A brushless alternator gets its field from a small exciter with eight fixed poles. This is the coil of one pole; all eight are joined in series.

- Needed: 300 ampere-turns at 1 A. The regulator can give about 60 V DC.
- The pole's body is 18 wide and 25 long along the shaft, and has 0.5 of tape all round.
- Measured from the shaft's axis, the taped back of the pole shoe is at 60.5, and the ring that carries the poles has an inside radius of 78.
- The shoe is wider than the body, and the poles are one piece with the ring. About 11 mm remain between neighbouring shoes.
- Past each end of the core, 12 mm are free.
- Class H insulation, cooling air from a fan, steady vibration.
- 3,200 a year.

300 ampere-turns at 1 A means 300 turns. The shoe stops a finished coil from being slipped on, so the wire is laid round the pole by a needle that passes between the shoes. Varnish then bonds it.

The coil fills the height from 60.5 to 75 mm. Its outer corners, 16.5 mm from the pole's middle, would meet the ring at 76.2, so they just clear it. The build is 7 mm all round, which makes the coil 33 × 40 mm outside and 7.5 mm longer than the core at each end, within the 12 allowed.

The section is 7 × 14.5 = 101 mm2. Enamelled copper of 0.5 fills 59 mm2 of it and carries 5.1 A/mm2. A mean turn is about 111 mm, so each coil has 3 ohm when cold. Eight need 24 V at 1 A, which leaves the regulator room to force the field and for copper that is hot.

The model, in CadQuery:

```python
"""Exciter coil."""

import cadquery as cq

POLE_WRAP = 0.5
EXCITER_Z = (310, 335)
EXCITER_POLE = ((56, 80), 18)
EXCITER_COIL = ((60 + POLE_WRAP, 75), 7)

EXCITER_BODY = (EXCITER_POLE[1], EXCITER_Z[1] - EXCITER_Z[0])


def round_exciter_pole(span, build):
    width, height = [size + 2 * build for size in EXCITER_BODY]
    return (
        cq.Workplane("YZ", origin=(span[0], 0, 0))
        .rect(width, height)
        .extrude(span[1] - span[0])
        .edges("|X")
        .fillet(build)
    )


span, build = EXCITER_COIL
coil = round_exciter_pole(span, POLE_WRAP + build).cut(round_exciter_pole(span, POLE_WRAP))

result = coil
```
